Rear end of a 97 mm square servo motor; it carries the rear bearing and the resolver. Datum: seam with the housing, z = 0, rearward positive.
- Housing: bore 90 H7, 7 deep, O-ring 87 x 1.5; four M4 screws at radius 51.7 (54, 126, 234, 306°); 3 mm dowel at 36°. Its outside runs on over this part: corners cut to 119 mm across, and grooves 9 mm wide, 1.5 deep, in the sides at 0 and 180°, 22 mm either side of the middle.
- Bearing 32 x 9 mm from z = −5, free to slide, with a spring washer in 1.5 mm behind it; 200 N across.
- Resolver 37 mm across from z = 6.5, its step at 17.5; three stepped cleats on M3 at radius 22 (30, 150, 270°), heels 1 mm lower.
- Cover at z = 28: pilot 90 mm, 6.5 long; M4 at radius 53.5 in each corner.
- Passing through: a power header 8.5 x 18.5 mm (radius 29.5, 330°) and a 10 mm grommet (radius 33.5, 150°).
- Earth screw M4 at radius 36, 270°.
- IP65; 2,000 a year for five years.

Bearing and resolver must share one axis, so a single hub holds both, bored in one casting. A380 die-cast gives the ribs, bosses and openings without milling them, and the run is long enough for a die.

A web 2.5 mm thick, from z = 4 to 6.5, joins hub and wall, with six ribs behind it. The bearing's bore is 32.01 mm, so the outer ring can slide. It runs on 1.5 mm for the spring washer and ends at a lip of 26 mm. The resolver's bore starts right behind that lip. All bosses end at z = 16.5, 1 mm below the resolver's step, as the cleats need.

The front pilot is 90 js7 with an O-ring groove; the rear is bored to 90 mm for the cover. The web has a 10 x 22 mm window for the header. The dowel's hole is 3.2 mm, because the dowel only sets the angle and the pilot does the centring. Pockets lighten the corners, with a bar left under each cover screw.

The model, in FreeCAD:

```python
"""Rear shield. Here z runs rearward from the motor's mounting face, so the brief's z = 0 is SEAM_Z."""

import math
import FreeCAD as App
import Part
from FreeCAD import Vector

FRAME = 97
SEAM_Z = 127.5  # housing to rear shield
COVER_Z = 155.5  # rear shield to cover
CORNER_D = 119
EDGE_R, EDGE_BREAK = 1, 0.4
SIDE_GROOVE_Y = 22
SIDE_GROOVE_W = 9
SIDE_GROOVE_FLOOR = 7
SIDE_GROOVE_DEPTH = 1.5
LEAD_IN = 0.5
CORNERS = (45, 135, 225, 315)
M4_CLEAR = 4.5
M3_CORE, M4_CORE = 2.5, 3.3
REAR_TIE_R = 51.7
REAR_TIE_ANGLES = [middle + side * 36 for middle in (90, 270) for side in (-1, 1)]
REAR_TIE_SEAT_Z = SEAM_Z + 5
DOWEL_D = 3
DOWEL_ANGLE = 36
DOWEL_PLAY = 0.2
COVER_SCREW_R = 53.5
COVER_THREAD, COVER_DRILL = 10, 13
PILOT_BORE = 90
PILOT_D = PILOT_BORE  # js7 in H7, a transition fit: on it flange and shield centre the rotor in the stator
PILOT_ID = 84.6
PILOT_L = 6.5
PILOT_DEPTH = 7
O_GROOVE_D, O_GROOVE_W, O_GROOVE_AT = 87.6, 2, 2
DRAFT = math.tan(math.radians(2))
CAST_R, CORE_TIP_R = 1.5, 0.6
RIB_T = 2.4
RIB_ANGLES = range(0, 360, 60)
POCKET_WALL, POCKET_R, POCKET_DRAFT = 2, 1.25, 1.5
POCKET_GAP = 33  # the middle of each side stays solid
BOSS_D = 8
WEB_Z, WEB_T = 131.5, 2.5
SHIELD_HUB_Z = SEAM_Z - PILOT_L
BEARING_HUB_D, RESOLVER_HUB_D = 42, 45
SHIELD_ROOM_D = 88.6
SHIELD_RIB_Z = 141
SHIELD_BAR_W, SHIELD_BAR_CORE = 7, 4  # carries a cover screw
WINDOW_W, WINDOW_L = 10, 22  # in the web, for the power header
GROMMET_HOLE = 10
GROMMET_R = 33.5
REAR_BEARING = (15, 20.4, 32, 9)  # 6002
REAR_BEARING_Z = 122.5  # leaves 4 between rotor and bearing for a puller's claws
SEAT_PLAY = 0.01  # H6 bores, k5 journals
WAVE_H = 1.5
WAVE_Z = REAR_BEARING_Z + REAR_BEARING[3]
SHIELD_LIP_D = 26
TEETH = 12
TOOTH_ANGLE = 360 / TEETH
POWER_ANGLE, LEAD_R = 330, 29.5  # where the header stands, on the first tooth
PTC_TEETH = (4, 6, 8)  # stator teeth with a thermistor; the grommet stands over the middle one
RESOLVER_Z = 134
RESOLVER_D = 37
RESOLVER_PLAY = 0.02
RESOLVER_STEP_Z = RESOLVER_Z + 11
CLAMP_R, CLAMP_ANGLES = 22, (30, 150, 270)
CLEAT_STEP = 1
BOSS_Z = RESOLVER_STEP_Z - CLEAT_STEP
CLAMP_THREAD, CLAMP_DRILL = 7.5, 10
EARTH_R, EARTH_ANGLE = 36, 270
EARTH_THREAD, EARTH_DRILL = 7, 9.5

ORIGIN = Vector(0, 0, 0)
X, Y, Z = Vector(1, 0, 0), Vector(0, 1, 0), Vector(0, 0, 1)


def polar(r, angle):
    return r * math.cos(math.radians(angle)), r * math.sin(math.radians(angle))


def around(r, angles):
    return [Vector(*polar(r, angle), 0) for angle in angles]


def outline(corners, x_dir=X, y_dir=Z):
    """A closed wire through corners (x, y), or (x, y, radius) where they are rounded."""
    points = [x_dir * corner[0] + y_dir * corner[1] for corner in corners]
    path = []
    for i, corner in enumerate(corners):
        point = points[i]
        if len(corner) == 3:
            radius = corner[2]
            back = (points[i - 1] - point).normalize()
            ahead = (points[(i + 1) % len(points)] - point).normalize()
            half = back.getAngle(ahead) / 2
            middle = (back + ahead).normalize()
            setback = radius / math.tan(half)
            path.append((point + back * setback, point + middle * (radius / math.sin(half) - radius), point + ahead * setback))
        else:
            path.append((point,))
    edges = []
    for here, there in zip(path, path[1:] + path[:1]):
        if len(here) == 3:
            edges.append(Part.Arc(*here).toShape())
        edges.append(Part.LineSegment(here[-1], there[0]).toShape())
    return Part.Wire(edges)


def turned(corners):
    """The solid that a profile of corners (r, z) makes round the z axis."""
    return Part.Face(outline(corners)).revolve(ORIGIN, Z, 360)


def frame_block():
    """The square of the frame, with its corners cut to a circle."""
    height = COVER_Z - SEAM_Z
    block = Part.makeBox(FRAME, FRAME, height, Vector(-FRAME / 2, -FRAME / 2, SEAM_Z))
    block = block.common(Part.makeCylinder(CORNER_D / 2, height, Vector(0, 0, SEAM_Z)))
    block = block.makeFillet(EDGE_R, [e for e in block.Edges if e.BoundBox.ZLength > height / 2])
    return block.makeChamfer(EDGE_BREAK, [e for e in block.Edges if e.BoundBox.ZMin > COVER_Z - 0.1])


def side_groove(side, y, depth):
    """Corners of a groove in the side x = side * FRAME / 2, run out 2 beyond it."""
    flank = (SIDE_GROOVE_W - SIDE_GROOVE_FLOOR) / 2 / SIDE_GROOVE_DEPTH
    floor, mouth = SIDE_GROOVE_FLOOR / 2, SIDE_GROOVE_FLOOR / 2 + flank * (depth + 2)
    inner, outer = side * (FRAME / 2 - depth), side * (FRAME / 2 + 2)
    return [(outer, y - side * mouth), (outer, y + side * mouth), (inner, y + side * floor), (inner, y - side * floor)]


SIDE_GROOVES = [(side, y) for side in (1, -1) for y in (SIDE_GROOVE_Y, -SIDE_GROOVE_Y)]


def pin(d, z0, z1, *tip_radius):
    """A cone that is d across at z0 and widens by the draft toward z1."""
    return turned(bore([(d / 2, z0, *tip_radius), (d / 2 + DRAFT * abs(z1 - z0), z1)]))


def rib(r0, r1, floor, top):
    half, root = RIB_T / 2, RIB_T / 2 + DRAFT * (top - floor)
    section = Part.Face(outline([(-root, floor), (root, floor), (half, top), (-half, top)], Y, Z))
    return section.translated(Vector(r0, 0, 0)).extrude(Vector(r1 - r0, 0, 0))


def blind_hole(d, core, thread, drill, z, way):
    """A tapped or reamed hole from the face at z, along way (1 or -1), ending in the drill's point."""
    profile = [(0, 0), (d / 2, 0), (d / 2, thread), (core / 2, thread), (core / 2, drill), (0, drill + 0.18 * core)]
    return turned([(r, z + way * depth) for r, depth in profile])


def pilot(z, way):
    """Outside of a pilot with its O-ring groove, from its root on the face at z to its tip."""
    r, floor = PILOT_D / 2, O_GROOVE_D / 2
    steps = [(r, 0), (r, O_GROOVE_AT), (floor, O_GROOVE_AT), (floor, O_GROOVE_AT + O_GROOVE_W), (r, O_GROOVE_AT + O_GROOVE_W), (r, PILOT_L - LEAD_IN), (r - LEAD_IN, PILOT_L)]
    return [(radius, z + way * along) for radius, along in steps]


def pilot_bore(z, way):
    """The bore for a pilot, with a lead-in of 27 degrees for its O-ring."""
    r = PILOT_BORE / 2
    return [(r + LEAD_IN, z), (r, z + way * 2 * LEAD_IN), (r, z + way * PILOT_DEPTH)]


def bore(profile):
    """The room inside a turned profile."""
    return [(0, profile[0][1]), *profile, (0, profile[-1][1])]


def corner_pocket(beside, mouth, floor):
    """A pocket between the casting's walls, the bar at 45 degrees and the middle of the side x = FRAME / 2, solid up to y = beside."""
    wall = FRAME / 2 - POCKET_WALL - POCKET_R
    outer = CORNER_D / 2 - POCKET_WALL - POCKET_R
    inner = PILOT_BORE / 2 + POCKET_WALL + POCKET_R
    bar = SHIELD_BAR_W / 2 + POCKET_R
    low = beside + POCKET_R

    # centres of the rounded corners
    a = Vector(*polar(outer, 45 - math.degrees(math.asin(bar / outer))), 0)
    b = Vector(*polar(inner, 45 - math.degrees(math.asin(bar / inner))), 0)
    c = Vector(math.sqrt(inner ** 2 - low ** 2), low, 0)
    d = Vector(wall, low, 0)
    e = Vector(wall, math.sqrt(outer ** 2 - wall ** 2), 0)

    # each side runs from corner to corner, with its outward normals there
    to_bar, down = Vector(-1, 1, 0).normalize(), Vector(0, -1, 0)
    sides = [
        (a, b, to_bar, to_bar),
        (b, c, (b * -1).normalize(), (c * -1).normalize()),
        (c, d, down, down),
        (d, e, X, X),
        (e, a, Vector(e).normalize(), Vector(a).normalize()),
    ]

    def section(radius, z):
        edges = []
        for (start, end, n0, n1), following in zip(sides, sides[1:] + sides[:1]):
            n2 = following[2]
            p, q = start + n0 * radius, end + n1 * radius
            if n0 is n1:
                edges.append(Part.LineSegment(p, q).toShape())
            else:
                edges.append(Part.Arc(p, (p + q).normalize() * p.Length, q).toShape())
            edges.append(Part.Arc(q, end + (n1 + n2).normalize() * radius, end + n2 * radius).toShape())
        return Part.Wire(edges).translated(Vector(0, 0, z))

    lean = (mouth - floor) * math.tan(math.radians(POCKET_DRAFT))
    pocket = Part.makeLoft([section(POCKET_R, mouth), section(POCKET_R - lean, floor)], True, True)
    return pocket.makeFillet(CORE_TIP_R, [edge for edge in pocket.Edges if edge.BoundBox.ZMax < floor + 0.1])


def corner_pockets(mouth, floor):
    """Pockets in a casting's corners, between its walls and round the shapes that stay solid."""
    grooved, plain = SIDE_GROOVE_Y + SIDE_GROOVE_W / 2, POCKET_GAP / 2
    pockets = []
    for angle, beside in ((0, grooved), (90, plain), (180, grooved), (270, plain)):
        pocket = corner_pocket(beside, mouth, floor)
        for shape in (pocket, pocket.mirror(ORIGIN, Y)):
            pockets.append(shape.rotated(ORIGIN, Z, angle))
    return pockets


REAR_SEAT_R = (REAR_BEARING[2] + SEAT_PLAY) / 2
RESOLVER_SEAT_R = (RESOLVER_D + RESOLVER_PLAY) / 2
SHIELD_BEARING_SEAT = [(REAR_SEAT_R + LEAD_IN, SHIELD_HUB_Z), (REAR_SEAT_R, SHIELD_HUB_Z + 2 * LEAD_IN), (REAR_SEAT_R, WAVE_Z + WAVE_H), (SHIELD_LIP_D / 2, WAVE_Z + WAVE_H), (SHIELD_LIP_D / 2, RESOLVER_Z)]
SHIELD_RESOLVER_SEAT = [(RESOLVER_SEAT_R + LEAD_IN, BOSS_Z), (RESOLVER_SEAT_R, BOSS_Z - LEAD_IN), (RESOLVER_SEAT_R, RESOLVER_Z)]
TOOTH_ANGLES = [POWER_ANGLE + k * TOOTH_ANGLE for k in range(TEETH)]
PTC_ANGLES = [TOOTH_ANGLES[k] for k in PTC_TEETH]
GROMMET_SPOT = Vector(*polar(GROMMET_R, PTC_ANGLES[1]), WEB_Z + WEB_T)


def window():
    """The opening for the power header, which narrows toward the rear."""
    sections = []
    for z in (0, WEB_T):
        lean = z * math.tan(math.radians(POCKET_DRAFT))
        x, y, r = WINDOW_W / 2 - lean, WINDOW_L / 2 - lean, CAST_R - lean
        section = outline([(-x, -y, r), (x, -y, r), (x, y, r), (-x, y, r)], X, Y)
        sections.append(section.translated(Vector(LEAD_R, 0, WEB_Z + z)))
    return Part.makeLoft(sections, True, True).rotated(ORIGIN, Z, POWER_ANGLE)


def shield_front_room():
    """The cored front of the shield, and the openings for power header and grommet in its web."""
    mouth = SHIELD_HUB_Z - 2
    lean = DRAFT * (WEB_Z - mouth)
    room = turned([(BEARING_HUB_D / 2 - lean, mouth), (PILOT_ID / 2, mouth), (PILOT_ID / 2 - lean, WEB_Z, CAST_R), (BEARING_HUB_D / 2, WEB_Z, CAST_R)])
    openings = [window(), pin(GROMMET_HOLE, 0, -WEB_T).translated(GROMMET_SPOT)]
    core = pin(SHIELD_BAR_CORE, COVER_Z - COVER_DRILL - 2.5, SEAM_Z - 1, CORE_TIP_R)
    cores = [core.translated(spot) for spot in around(COVER_SCREW_R - 1, CORNERS)]
    return [room.multiFuse(openings), *cores]


def shield_rear_room():
    """The cored back of the shield: all but ribs, hub and bosses, the last two of which end at BOSS_Z, and the corners beside the cover screws."""
    floor, mouth = WEB_Z + WEB_T, COVER_Z + 1
    hub = [(RESOLVER_HUB_D / 2, BOSS_Z), (RESOLVER_HUB_D / 2 + DRAFT * (BOSS_Z - floor), floor, CAST_R)]
    wall = [(SHIELD_ROOM_D / 2 - DRAFT * (mouth - floor), floor, CAST_R), (SHIELD_ROOM_D / 2, mouth)]
    room = turned(bore([*hub, *wall]))
    web = rib(RESOLVER_HUB_D / 2 - 1, SHIELD_ROOM_D / 2 + 1, floor - 1, SHIELD_RIB_Z)
    for angle in RIB_ANGLES:
        room = room.cut(web.rotated(ORIGIN, Z, angle))
    boss = pin(BOSS_D, BOSS_Z, floor - 1)
    for spot in around(CLAMP_R, CLAMP_ANGLES) + around(EARTH_R, [EARTH_ANGLE]):
        room = room.cut(boss.translated(spot))
    return [room, *corner_pockets(mouth, REAR_TIE_SEAT_Z)]


def shield_groove(side, y):
    """A side groove, which deepens toward the rear by one degree of draft"""
    sections = []
    for z in (SEAM_Z - 2, COVER_Z + 2):
        corners = side_groove(side, y, SIDE_GROOVE_DEPTH + DRAFT / 2 * (z - SEAM_Z))
        points = [Vector(*corner, z) for corner in corners]
        sections.append(Part.makePolygon(points + points[:1]))
    return Part.makeLoft(sections, True, True)


def through_hole(d, spot):
    return Part.makeCylinder(d / 2, COVER_Z - SHIELD_HUB_Z + 2, spot + Vector(0, 0, SHIELD_HUB_Z - 1))


shield = frame_block().fuse(turned(bore(pilot(SEAM_Z, -1)))).removeSplitter()
for room in shield_front_room() + shield_rear_room():
    shield = shield.cut(room)
for side, y in SIDE_GROOVES:
    shield = shield.cut(shield_groove(side, y))
for profile in (SHIELD_BEARING_SEAT, SHIELD_RESOLVER_SEAT, pilot_bore(COVER_Z, -1)):
    shield = shield.cut(turned(bore(profile)))

holes = [through_hole(M4_CLEAR, spot) for spot in around(REAR_TIE_R, REAR_TIE_ANGLES)]
holes += [through_hole(DOWEL_D + DOWEL_PLAY, spot) for spot in around(REAR_TIE_R, [DOWEL_ANGLE])]
cover_hole = blind_hole(4, M4_CORE, COVER_THREAD, COVER_DRILL, COVER_Z, -1)
holes += [cover_hole.translated(spot) for spot in around(COVER_SCREW_R, CORNERS)]
clamp_hole = blind_hole(3, M3_CORE, CLAMP_THREAD, CLAMP_DRILL, BOSS_Z, -1)
holes += [clamp_hole.translated(spot) for spot in around(CLAMP_R, CLAMP_ANGLES)]
earth_hole = blind_hole(4, M4_CORE, EARTH_THREAD, EARTH_DRILL, BOSS_Z, -1)
holes += [earth_hole.translated(spot) for spot in around(EARTH_R, [EARTH_ANGLE])]
for hole in holes:
    shield = shield.cut(hole)

result = shield.removeSplitter()
Part.show(result)
```
